Three busbar outlets on the end of a 24 kV switchgear unit stay live but unused until another unit is joined on, and each is closed by one of these plugs, which must withstand 125 kV impulse and come out again years later. The outlet is a smooth epoxy cone, 48 mm wide at the mouth and 32 mm at its floor 64 mm further in, where the live copper ends in an open socket 14 mm wide and 42 mm deep; round the mouth is a flat face 70 mm in diameter, and a fixed steel cover lies 5 mm outside it. A hard insulating core, cast to suit, will be pushed into the plug from the cover's side; service is indoors at -25 to 40 °C for 30 years, with 6,000 plugs a year.

Air left between plug and cone would discharge at 24 kV, so the plug must press on the cone everywhere. Silicone insulates and stays elastic at -25 °C.

The plug follows the cone but is 1.2 mm larger in diameter, 33.2 to 49.2 mm. Solid rubber would be hard to push in and would press unevenly, so it is hollow, for the core. The cavity tapers from 39 to 23 mm at the same slope as the cone, which leaves an even wall of 5.7 mm. With a core that fills the cavity, the 0.6 mm squeeze on each side would be about 10% from mouth to floor. The bottom is 5 mm thick, and its inner corner has a 4 mm radius.

Such a core would not go home, though. Rubber changes shape but hardly loses volume, and the squeeze displaces 4.9 cm³, which can leave only past the rim. A core 1.5 mm slimmer than the cavity would make room for 4.6 cm³, but if it sat fast against the cover, the other 0.3 cm³ would not keep up the pressure: from 20 to -25 °C the 43 cm³ of silicone in the cone shrinks by about 4%, or 1.7 cm³. The core's designer is therefore asked to cast it 1.5 mm slimmer and 5 mm shorter than the cavity, 36.3 to 21.5 mm over a length of 59 mm, with a blind thread in its outer end. It is pushed in after the plug, with a steel spring between it and the cover. The spring drives it about 1.6 mm further in as the rubber shrinks, and gives way as the rubber swells. Air round the spring bears about 0.5 kV/mm in service, a sixth of what it can. The thread lets the core be drawn out again. A trial fit at -25 and 40 °C must set the spring's force and show that the core leaves no gap before plugs are made.

The plug also touches the cone all round 4.8 mm before it is home, and shuts in about 4 cm³ of air at the live end. A thin nylon cord therefore lies along the cone while the plug is pushed in, to let the air out, and is drawn out before the core goes in. The core shuts in air at its own end too, so the cord then lies along the core, and is drawn out before the spring goes in. Air in the socket does no harm, as it lies inside the copper.

Squeezed rubber on a taper tends to creep out. A rim 60 mm wide and 5 mm high therefore fills the space between the flat face and the cover, which holds the plug in. Rubber and spring push the cover outwards: if the rubber presses with 0.1 N/mm², each plug does so with about 180 N. The cover's two fixings both lie near the rear outlet, so it could lift at the front one and let the pressure go. Its designer is asked for a third fixing there, to suit the force that the trial sets.

It is pressed from a weighed charge. The mould parts at the rim, because flash on the cone would hold air in the field. The model below is the plug with its cavity; core, spring and cord are pieces of their own.

CAD program (build123d, mm):

```python
"""Extension plug."""

from functools import cache
from build123d import *

HALF = 593
SHEET = 2
DIMPLE = 3
INNER = HALF - SHEET - DIMPLE  # from the unit's middle to the outside of the wall that carries the outlets, where z = 0
SIDE_COVER_DEEP = 30
CUT = Mode.SUBTRACT


def turned(*profile, mode=Mode.ADD):
    """A closed profile of (diameter, z) or (diameter, z, radius), revolved about z."""
    revolve(Plane.XZ * outline([(d / 2, *rest) for d, *rest in profile]), Axis.Z, mode=mode)


def outline(points, r=0):
    """A polygon with all corners rounded by r; a third number rounds that corner alone."""
    corners = [p[:2] for p in points]
    area = sum(a[0] * b[1] - b[0] * a[1] for a, b in zip(corners, corners[1:] + corners[:1]))
    with BuildSketch() as s:
        Polygon(*(corners if area > 0 else corners[::-1]), align=None)
        if r:
            fillet(s.vertices(), r)
        for x, y, radius in (p for p in points if len(p) > 2):
            fillet(s.vertices().sort_by_distance((x, y, 0))[0], radius)
    return s.sketch


CONE_MOUTH = 28
CONE_FLOOR = -36
INNER_CONE = [(48, CONE_MOUTH), (32, CONE_FLOOR)]
PLUG_TOP, PLUG_WALL, PLUG_SQUEEZE = HALF + SIDE_COVER_DEEP - SHEET - INNER, 5, 1.2


@cache
def make_extension_plug():
    """Fills the cone while no unit is coupled; the steel cover holds it in.
    A nylon cord beside it lets the air out while it is pushed in, and is then drawn out.
    z runs out towards the cover: the cone's floor is at -36, its mouth at 28, the cover at 33."""
    with BuildPart() as p:
        turned((0, CONE_FLOOR), *((d + PLUG_SQUEEZE, z) for d, z in INNER_CONE[::-1]), (60, CONE_MOUTH), (59, PLUG_TOP, 1), (0, PLUG_TOP))
        add(make_plug_core(), mode=CUT)
    return p.part


@cache
def make_plug_core():
    """The cavity's shape. The core that wedges the rubber against the cone is cast 1.5 mm slimmer and 5 mm shorter."""
    with BuildPart() as p:
        turned((0, CONE_FLOOR + PLUG_WALL), (23, CONE_FLOOR + PLUG_WALL, 4), (39, PLUG_TOP), (0, PLUG_TOP))
    return p.part


result = make_extension_plug()
```
